Please design the point of a toy drill. It goes on the front end of a turning core and should look as if it bores, though it never cuts anything.

Take the core's front shoulder as the datum. The shoulder is 3.8 mm across, and a round spigot 3.0 mm thick and 5 mm long stands on it. Six blades run along the core and end 0.2 mm behind the shoulder, at radii from 4.7 to 6.6 mm; the tip should continue their line. The drill turns at 94 rpm, anticlockwise seen from behind, with up to 5 mN m. An eight-year-old pushes the tip on with a thumb, under 60 N, and handles it, so no sharp point. 300,000 kits a year, one in each.

The base is 12 mm across, a radius of 6 mm, which meets the blades' ends within their 4.7 to 6.6 mm band. From there a cone runs 18 mm forward to a 4.4 mm end, rounded so that it can't prick.

The boring look comes from a spiral step, 0.5 mm high with a pitch of 6.4 mm. A normal thread would lock in the mould. Here each turn is a ledge that faces the point and then fades into the cone toward the base, so the outline never narrows on the way back and the piece pulls straight out of a two-part tool. The spiral is left-handed, because the drill turns anticlockwise. The ledges of a right-handed one would seem to creep toward the point, as if it were backing out; these seem to run back toward the base, as on a drill that bores.

A solid ABS cone this thick would sink. A ring-shaped pocket 4.4 mm deep opens at the base, and a narrow core hole runs on behind the socket to 14 mm.

The socket is 5.3 mm deep and slides over the spigot, and three ribs that bite 0.04 mm hold it. I estimate 33 to 48 N to push it home, which is within the limit but the stiffest I would accept.

The model, in build123d:

```python
"""Drill tip. A round-nosed cone with a spiral step; z = 0 is its base."""

import math
from build123d import *

def polar(length, angle, start=(0, 0)):
    return start[0] + length * math.cos(math.radians(angle)), start[1] + length * math.sin(math.radians(angle))


WALL = 1.2
DRAFT, SEAT_DRAFT, SHUT_OFF = 1, 0.7, 3.5  # degrees; the last tapers the core hole
SLIP = 0.06  # sliding seats, on the diameter
CRUSH_RIB_D = 0.5
CRUSH_RIB_BITE = 0.04
SOCKET_RIB_L = 5
SOCKET_RIB_ANGLES = (30, 150, 270)
LEAD_IN = 0.3
SPIGOT_D = 3
SPIGOT_L = 5
TIP_D, TIP_END_D, TIP_L, TIP_END_ROUND, TIP_PITCH, TIP_STEP = 12, 4.4, 18, 1.8, 6.4, 0.5
TIP_CORE_D, TIP_CORE_L, TIP_POCKET = 2.6, 14, [(2.6, 0), (4.7, 0), (3.8, 4.4), (2.7, 4.4)]


def loop(points, rounds):
    """A closed wire through points in space, each corner rounded over its length."""
    points, count, sides = [Vector(*p) for p in points], len(points), []
    for k in range(count):
        way, first, last = points[(k + 1) % count] - points[k], rounds[k], rounds[(k + 1) % count]
        share = 1 / max(way.length, (first + last) / 0.95)
        sides.append((points[k] + way * first * share, points[k] + way * (1 - last * share)))
    edges = []
    for k in range(count):
        edges += [Edge.make_bezier(sides[k - 1][1], points[k], sides[k][0])] if rounds[k] else []
        edges.append(Edge.make_line(*sides[k]))
    return Wire(edges)


def outline(points, plane=Plane.XY):
    """A face from points (x, y) or (x, y, length of the rounding)."""
    return plane * Face(loop([p[:2] for p in points], [p[2] if len(p) > 2 else 0 for p in points]))


def pillar(at, d, z0, z1, draft=DRAFT):
    """A round feature of diameter d at z0, narrowing toward z1 by the draft."""
    plane, height = Plane((*at, z0), x_dir=(1, 0, 0), z_dir=(0, 0, z1 - z0)), abs(z1 - z0)
    if not draft:
        return Solid.make_cylinder(d / 2, height, plane)
    return Solid.make_cone(d / 2, d / 2 - height * math.tan(math.radians(draft)), height, plane)


def pin(at, d, root, tip):
    """A straight pin with a lead-in at its tip."""
    neck = tip - math.copysign(LEAD_IN, tip - root)
    return pillar(at, d, root, neck, 0).fuse(pillar(at, d, neck, tip, 30))


def socket(at, d, mouth, end, play=SLIP):
    """A drafted hole with a lead-in for a round pin of diameter d. Three straight ribs stand on its floor and bite on the pin."""
    hole = pillar(at, d + play, end, mouth, -SEAT_DRAFT).fuse(pillar(at, d + play + LEAD_IN, mouth, mouth + math.copysign(LEAD_IN, end - mouth), 45))
    tip = end + math.copysign(min(SOCKET_RIB_L, abs(end - mouth) - LEAD_IN), mouth - end)
    return hole - [pin(polar((d + CRUSH_RIB_D) / 2 - CRUSH_RIB_BITE, angle, at), CRUSH_RIB_D, end, tip) for angle in SOCKET_RIB_ANGLES]


slope = (TIP_D - TIP_END_D) / 2 / TIP_L
start, rise, run = TIP_D / 2 - slope * WALL, TIP_L - TIP_END_ROUND - WALL, 1.6 * TIP_STEP / slope
with BuildPart() as step:
    with BuildLine() as coil:
        # left-handed, as the drill turns anticlockwise seen from behind
        Helix(TIP_PITCH, rise, start, (0, 0, WALL), cone_angle=-math.degrees(math.atan(slope)), lefthand=True)
    with BuildSketch(Plane.XZ):
        Polygon((start - TIP_STEP, WALL), (start + TIP_STEP, WALL), (start + TIP_STEP + slope * run / 8, WALL - run), align=None)
    sweep(path=coil.wire(), is_frenet=True)
with BuildPart() as tip:
    with BuildSketch(Plane.XZ):
        add(outline([(0, 0), (TIP_D / 2, 0), (TIP_END_D / 2, TIP_L, TIP_END_ROUND), (0, TIP_L)]))
    revolve(axis=Axis.Z)
    add(step.part)
    split(bisect_by=Plane.XY, keep=Keep.TOP)
    with BuildSketch(Plane.XZ):
        add(outline(TIP_POCKET))
    revolve(axis=Axis.Z, mode=Mode.SUBTRACT)
    add([socket((0, 0), SPIGOT_D, 0, SPIGOT_L + LEAD_IN), pillar((0, 0), TIP_CORE_D, SPIGOT_L, TIP_CORE_L, SHUT_OFF)], mode=Mode.SUBTRACT)

result = tip.part
```
